The front casters of a robotic mower need a soft running surface that turns on the spot without tearing the turf. The wheel's core has a rim 89.5 mm across in its middle plane and 90.2 mm at 17 mm to each side, where lips of 93 mm diameter begin. The core comes in two halves, so the tyre can go on before the second lip is there. The axle should stand 52 to 53 mm above the ground. Each wheel carries up to 83 N, swivels freely, and meets wet grass, paving and sun. Make 12,000 a year; the tyre should stay put without glue.

Without glue, the grip has to come from stretch. I make the free bore about 2 mm smaller than the rim all along, which strains it by 2.3 %, and let the bore follow the rim's slight waist. The width is 34 mm, exactly the space between the lips, so it can't walk sideways.

The tread is barrelled, 104 mm across at the crown and 97 mm at the edges. It therefore touches over a narrow band and pivots without scrubbing. Stretching adds less than 1 mm to the crown's radius, which stays inside the axle height. The edges stand 2 mm proud of the lips, which keeps the hard core off paving. Twenty cross grooves, 1.2 mm wide and 0.6 to 0.9 mm deep, give the wheel a hold to start rolling in wet grass. TPE moulds quickly, parted round the crown, and needs no curing.

The model, in build123d:

```python
"""Caster tyre."""

from build123d import *

CASTER_D = 104
CASTER_SIDE_D = 93
CASTER_GROOVES = 20
TYRE_BORE, TYRE_WIDTH, TYRE_STRETCH = 90, 34, 2  # it is stretched over the rim

r, bore, half, edge = CASTER_D / 2, (TYRE_BORE - TYRE_STRETCH) / 2, TYRE_WIDTH / 2, CASTER_SIDE_D / 2 + 2
line = [(edge - 0.6, -half), (r - 1.5, -half / 2), (r - 0.6, 0), (r - 1.5, half / 2), (edge - 0.6, half), (r + 2, half), (r + 2, -half)]
groove = Solid.extrude(Face(Wire.make_polygon([(x, -0.6, z) for x, z in line])), (0, 1.2, 0))
with BuildPart() as tyre:
    with BuildSketch(Plane.XZ):
        with BuildLine():
            ThreePointArc((edge, -half), (r, 0), (edge, half))
            Polyline((edge, half), (bore + 0.08, half), (bore - 0.27, 0), (bore + 0.08, -half), (edge, -half))
        make_face()
    revolve(axis=Axis.Z)
    add([Rot(0, 0, 360 * (k + 0.5) / CASTER_GROOVES) * groove for k in range(CASTER_GROOVES)], mode=Mode.SUBTRACT)

result = tyre.part
```
